- Purpose: pass torque from a toy gearbox to a wheel, and slip before a twisted wheel can harm the gears.
- Datum: mouth of the gearbox's output socket, z = 0, on the axle; mm.
- Socket: 5.8 diameter with flats 3.6 apart, 5.9 deep, slightly tapered; its hub is 8 across.
- Wheel nut, coaxial: 7.15 radius at its end, with six equal lobes of 7.9 radius at z 11.4 to 12.8. Each lobe ramps up to that from the rim, starting at z 9. Lobe flanks are at 40°, crests 0.5 wide. A screw head, 4.9 across, reaches in to z 1.85.
- Housing: 19.3 bore up to z 13.6.
- Gearbox lid: face at z -0.2. A pin boss, 3.9 across and 10 off the axis, stands up to z 0.5; a screw head, 4.9 across and 11.8 off the axis, up to z 1.95.
- Torque: must carry 0.21 N m; should slip at about 0.26 N m, either way, again and again.
- The nut is pushed in axially without being aligned.
- 100,000 a year, used indoors.

Slipping needs a spring and a low-friction surface in one piece. Moulded acetal gives both.

The shape is a cup with six fingers on a flatted stem. The stem, 5.6 mm with flats 3.4 mm apart and 4.4 mm long, has a 0.6 mm chamfer to find the socket.

The fingers have an inside radius of 7.3 mm at their tips, so they clear the nut's rim and aren't sprung outward at rest. That avoids creep. Each must then lift 0.6 mm over a lobe. They are 10.6 mm long and taper from 1.8 to 1.45 mm, which spreads the bending. I estimate 4.7 N a finger, or 0.26 N m with friction of 0.2; this needs testing.

The slots are 1.8 mm wide and flare inward to seat the lobes. A recess in the floor clears the screw head. The cup is open at the end, so its core draws straight out.

CAD program (FreeCAD, mm):

```python
"""Shaft extender. A slotted cup on a flatted stem. Its fingers are free of load at rest; torque springs them outward until the clutch slips.
z = 0 is the shoulder round the stem, which is placed 0.2 outside the socket's mouth."""

import math

import FreeCAD as App
import Part
from FreeCAD import Vector

CORE_DRAFT = 0.6
OUTPUT_HUB_D = 8
STEM_D = 5.6
STEM_FLATS = 3.4
LOBES = 6
FINGER_R, FINGER_ROOT, FINGER_TIP, FINGER_GAP = 7.3, 1.8, 1.45, 1.8  # inside radius at the tips; thickness at both ends; slot
EXTENDER_R, EXTENDER_H, EXTENDER_STEP, EXTENDER_FLOOR, EXTENDER_STEM = 9, 12.8, 0.7, 1.5, 4.4

Z = Vector(0, 0, 1)


def outline(points, z, inset=0.0):
    """A polygon at height z, set in by inset. The points run counterclockwise."""
    points = [Vector(x, y, z) for x, y in points]
    corners = []
    for i, point in enumerate(points):
        before = Z.cross(point - points[i - 1]).normalize()
        after = Z.cross(points[(i + 1) % len(points)] - point).normalize()
        corners.append(point + (before + after) * (inset / (1 + before.dot(after))))
    return Part.makePolygon(corners + corners[:1])


def drafted(points, start, end, draft):
    """A polygon drawn at height start and extruded to end, narrowing by the draft."""
    inset = abs(end - start) * math.tan(math.radians(draft))
    return Part.makeLoft([outline(points, start), outline(points, end, inset)], True, True)


def turned(points):
    """A section (r, z) revolved about z."""
    section = [Vector(r, 0, z) for r, z in points]
    return Part.Face(Part.makePolygon(section + section[:1])).revolve(Vector(), Z, 360)


def flatted(d, flats, length, draft):
    """A round stem with two flats, from z = 0 down, narrowing by the draft."""
    inset = length * math.tan(math.radians(draft))
    # the cone's seam is turned to a flat, where it is cut away
    cone = Part.makeCone(d / 2 - inset, d / 2, length, Vector(0, 0, -length)).rotated(Vector(), Z, 90)
    top, bottom = flats / 2, flats / 2 - inset
    section = [Vector(-d, -top, 0), Vector(-d, -bottom, -length), Vector(-d, bottom, -length), Vector(-d, top, 0)]
    slab = Part.Face(Part.makePolygon(section + section[:1])).extrude(Vector(2 * d, 0, 0))
    return cone.common(slab)


def round_clutch(shape):
    return [shape.rotated(Vector(), Z, 360 / LOBES * k) for k in range(LOBES)]


floor, hub = EXTENDER_STEP + EXTENDER_FLOOR, OUTPUT_HUB_D / 2
slot = [(FINGER_R - 0.7, FINGER_GAP / 2 + 0.7), (FINGER_R + 0.1, FINGER_GAP / 2), (EXTENDER_R + 1, FINGER_GAP / 2)]

cup = turned([(0, 0), (hub, 0), (hub + EXTENDER_STEP, EXTENDER_STEP), (EXTENDER_R, EXTENDER_STEP), (FINGER_R + FINGER_TIP, EXTENDER_H), (FINGER_R + 0.3, EXTENDER_H), (FINGER_R, EXTENDER_H - 0.4),
              (EXTENDER_R - FINGER_ROOT, floor + 0.4), (EXTENDER_R - FINGER_ROOT - 0.4, floor), (hub - 0.5, floor), (hub - 1.3, floor - 0.8), (0, floor - 0.8)])
cup = cup.cut(round_clutch(drafted([*((r, -side) for r, side in slot), *reversed(slot)], EXTENDER_H, floor, CORE_DRAFT)))

stem = flatted(STEM_D, STEM_FLATS, EXTENDER_STEM, CORE_DRAFT)
stem = stem.makeChamfer(0.6, [e for e in stem.Edges if e.CenterOfMass.z < -EXTENDER_STEM + 0.01])

result = cup.fuse(stem).removeSplitter()
Part.show(result)
```
